Design the first gear after the motor in a toy car's greased gearbox. It takes the drive from a worm and passes it on to two larger gears.

Measure along its fixed 2 mm steel pin from the worm's axis. The acetal worm has one thread, module 0.6, 5.6 mm pitch diameter, and lies 11.3 mm from the pin; we need 28 to 1. Two acetal gears of module 0.6, both with a profile shift of -0.3, must be driven by the same 10 teeth: one of 36 teeth, 13.8 mm away, from 4.2 to 10.2 mm along the pin, and one of 46 teeth, 16.8 mm away, from 7.2 to 10.2 mm.

Bosses of the case leave room from -1.8 to 11.1 mm. The wheel turns at 286 rpm and carries at most 0.03 N m, when both overload clutches downstream slip. Quantity: 200,000 a year.

All three partners are acetal, so this gear is PA6: unlike plastics wear each other less. It is one injection moulding, wheel and pinion together, so no joint has to carry the torque.

The 28 teeth are 3 mm wide and centred on the worm. I keep them straight, so that both rows of teeth draw from the same half of the mould, and thin them by 0.2 mm to give the slanting thread some play.

The pinion runs from 3.2 to 10.2 mm and so covers both driven gears. Its 10 teeth are shifted by +0.3, which thickens their roots and matches the partners' -0.3. At 0.03 N m they carry 30 / 3 = 10 N in all. An 8 mm collar joins the pinion to the wheel. The bore is 2.2 mm, a running fit, and leaves 1.3 mm of plastic under the pinion's teeth. A short hub ends at 10.8 mm, 0.3 mm from the boss.

The part in FreeCAD (millimetres):

```python
"""Worm wheel."""

from math import acos, cos, degrees, radians, sin, tan

import FreeCAD as App
import Part
from FreeCAD import Vector


def polar(radius, angle, z=0):
    return Vector(radius * cos(radians(angle)), radius * sin(radians(angle)), z)


DRAFT = 0.6
PIN_D = 2
RUN = 0.2
MODULE = 0.6
SHIFT = 0.3
WORM_WHEEL_Z = 28
FIRST_Z = 10
LOW_PLANE = 3
HIGH_PLANE = 7.2
FACE_W = 3
GEAR_END = 10.8


def flank(module, count, shift=0, thin=0.06):
    """Radius and half angle of an involute tooth of 20 degrees at its root, middle and tip; thin comes off each for backlash."""
    pitch = module * count / 2
    base, root = pitch * cos(radians(20)), pitch + module * (shift - 1.25)
    tip = pitch + module * (1 + shift)
    involute = lambda r: degrees(tan(a := acos(min(base / r, 1))) - a)
    half = lambda r: 90 / count + degrees((module * shift * tan(radians(20)) - thin / 2) / pitch) + involute(pitch) - involute(r)
    return [(r, half(r)) for r in (root, (root + tip) / 2, tip)]


def spur(module, count, z0, z1, shift=0, thin=0.06):
    """A straight gear, the first tooth along x."""
    points = flank(module, count, shift, thin)
    root, root_half = points[0]
    outline = []
    for k in range(count):
        up, down = ([polar(r, k * 360 / count + way * a, z0) for r, a in points] for way in (-1, 1))
        following = polar(root, (k + 1) * 360 / count - root_half, z0)
        outline += [
            Part.Arc(*up).toShape(),
            Part.LineSegment(up[2], down[2]).toShape(),
            Part.Arc(down[2], down[1], down[0]).toShape(),
            Part.LineSegment(down[0], following).toShape(),
        ]
    return Part.Face(Part.Wire(outline)).extrude(Vector(0, 0, z1 - z0))


def drafted_polygon(count, d, z0, height, draft):
    """A prism that narrows by the draft, d across its corners at the bottom, the first corner along x."""
    top_r = d / 2 - height * tan(radians(draft)) / cos(radians(180 / count))
    low = [polar(d / 2, k * 360 / count, z0) for k in range(count)]
    high = [polar(top_r, k * 360 / count, z0 + height) for k in range(count)]
    loops = [low[::-1], high]
    for k in range(count):
        n = (k + 1) % count
        loops.append([low[k], low[n], high[n], high[k]])
    faces = [Part.Face(Part.makePolygon(loop + loop[:1])) for loop in loops]
    return Part.makeSolid(Part.Shell(faces))


def drafted_spur(module, count, z0, z1, draft, shift=0, thin=0.06):
    """A gear that narrows by the draft: a core with flat tooth gaps, and teeth between two conical flanks."""
    points = flank(module, count, shift, thin)
    (root, root_half), _, (tip, tip_half) = points
    height = z1 - z0
    inset = height * tan(radians(draft))

    # the flats of the core are the bottoms of the gaps
    core_d = 2 * root * cos(radians(180 / count - root_half)) / cos(radians(180 / count))
    body = drafted_polygon(count, core_d, z0, height, draft)

    # one tooth, cut off flat at its tip
    arc = Part.Arc(*[polar(r, a) for r, a in points]).toShape().Curve
    centre, radius = arc.Center, arc.Radius
    left, right = (
        Part.makeCone(radius, radius - inset, height, Vector(centre.x, way * centre.y, z0))
        for way in (1, -1)
    )
    tip_x = tip * cos(radians(tip_half))
    side = Part.makePolygon([
        Vector(0, -tip, z0),
        Vector(tip_x, -tip, z0),
        Vector(tip_x - inset, -tip, z1),
        Vector(0, -tip, z1),
        Vector(0, -tip, z0),
    ])
    tooth = left.common(right).common(Part.Face(side).extrude(Vector(0, 2 * tip, 0)))

    teeth = [tooth.rotated(Vector(0, 0, 0), Vector(0, 0, 1), k * 360 / count) for k in range(count)]
    return body.multiFuse(teeth).removeSplitter()


def post(d, root, tip):
    """A drafted boss, d across at its tip."""
    root_d = d + 2 * (tip - root) * tan(radians(DRAFT))
    return Part.makeCone(root_d / 2, d / 2, tip - root, Vector(0, 0, root))


wheel = spur(MODULE, WORM_WHEEL_Z, -FACE_W / 2, FACE_W / 2, thin=0.2)
collar_h = LOW_PLANE + 0.2 - FACE_W / 2
collar = Part.makeCone(8 / 2, 8 / 2 - collar_h * tan(radians(1)), collar_h, Vector(0, 0, FACE_W / 2))
first = drafted_spur(MODULE, FIRST_Z, LOW_PLANE + 0.2, HIGH_PLANE + FACE_W, 0.5, SHIFT, 0)
bore = Part.makeCylinder((PIN_D + RUN) / 2, GEAR_END + FACE_W, Vector(0, 0, -FACE_W))

result = (
    wheel.multiFuse([collar, first, post(4.4, HIGH_PLANE + FACE_W, GEAR_END)])
    .cut(bore)
    .removeSplitter()
)
Part.show(result)
```
